A robot's shoulder and elbow end their travel on polyurethane buffers, and each buffer needs a solid seat. Please design that seat.

It stands on a milled pad of an aluminium casting; the smallest pad is 52 mm along the buffer's axis and 56 mm across. Datum: the pad's middle. The buffer is 50 mm across and 35 long, with an M10 stud 25 mm long. Its back must rest 20 mm ahead of the datum, with its axis 28 mm above the pad. A neighbouring link passes 68 mm above the pad.

The worst hit pushes the buffer back with 52 kN, and it may come many times at jogging speed. The part must not shift, and must come off for repair. Each robot has four, so 1,600 a year.

The 52 kN push acts 28 mm above the pad, so it shears the joint and also lifts the buffer's end. The two jobs go to different fasteners.

Two M12 screws stand 7 mm ahead of the middle, near the end that lifts. They are 33 mm from the heel, so each takes 52 × 28 / 33 / 2 = 22 kN, well below its preload. Two 10 mm dowels near the heel take the shear, 26 kN each at most before friction helps. That is 331 MPa across each pin, so they must be hardened ones to ISO 8734; soft pins would give way. Their holes are reamed in one set-up to H7, within 0.02 mm, so that both share the hit.

The body is a plain squared block of C45, 46 × 52 × 52 mm. It needs only drilling, tapping and reaming from two sides, then paint. The M10 thread is 28 mm deep for the 25 mm stud, and passes between the screws with 3 mm of steel on each side. The top stays 16 mm below the passing link, which leaves 4 mm over the screw heads.

The part in CadQuery (millimetres):

```python
"""Buffer block."""

import cadquery as cq

PITCH = {3: 0.5, 4: 0.7, 5: 0.8, 6: 1, 8: 1.25, 10: 1.5, 12: 1.75, 16: 2}
CLEAR = {3: 3.4, 4: 4.5, 5: 5.5, 6: 6.6, 8: 9, 10: 11, 12: 13.5, 16: 17.5, 20: 22}
CENTRE = [(0, 0)]

BLOCK, BLOCK_FRONT, BLOCK_SCREW = (46, 52, 52), 20, 12
BLOCK_HOLES = [(7, -15), (7, 15)]  # the screws stand at the buffer's end, which a hit lifts
BLOCK_DOWELS = [(-12, -14), (-12, 14)]
DOWEL_D = 10
BUFFER_THREAD = 10
BUFFER_STUD = 25
BUFFER_Z = 28

thread_depth = BUFFER_STUD + 3
drill_depth = thread_depth + 3 * PITCH[BUFFER_THREAD]  # How deep the drill's full diameter goes.

top = cq.Workplane("XY", origin=(0, 0, BLOCK[2]))
front = cq.Workplane("YZ", origin=(BLOCK_FRONT, 0, BUFFER_Z))

result = (
    cq.Workplane("XY")
    .box(*BLOCK, centered=(True, True, False))
    .translate((BLOCK_FRONT - BLOCK[0] / 2, 0, 0))
    # screws
    .copyWorkplane(top)
    .pushPoints(BLOCK_HOLES)
    .hole(CLEAR[BLOCK_SCREW])
    # buffer stud
    .copyWorkplane(front)
    .pushPoints(CENTRE)
    .cboreHole(BUFFER_THREAD - PITCH[BUFFER_THREAD], BUFFER_THREAD, thread_depth, drill_depth)
    # dowels
    .copyWorkplane(top)
    .pushPoints(BLOCK_DOWELS)
    .hole(DOWEL_D)
)
```
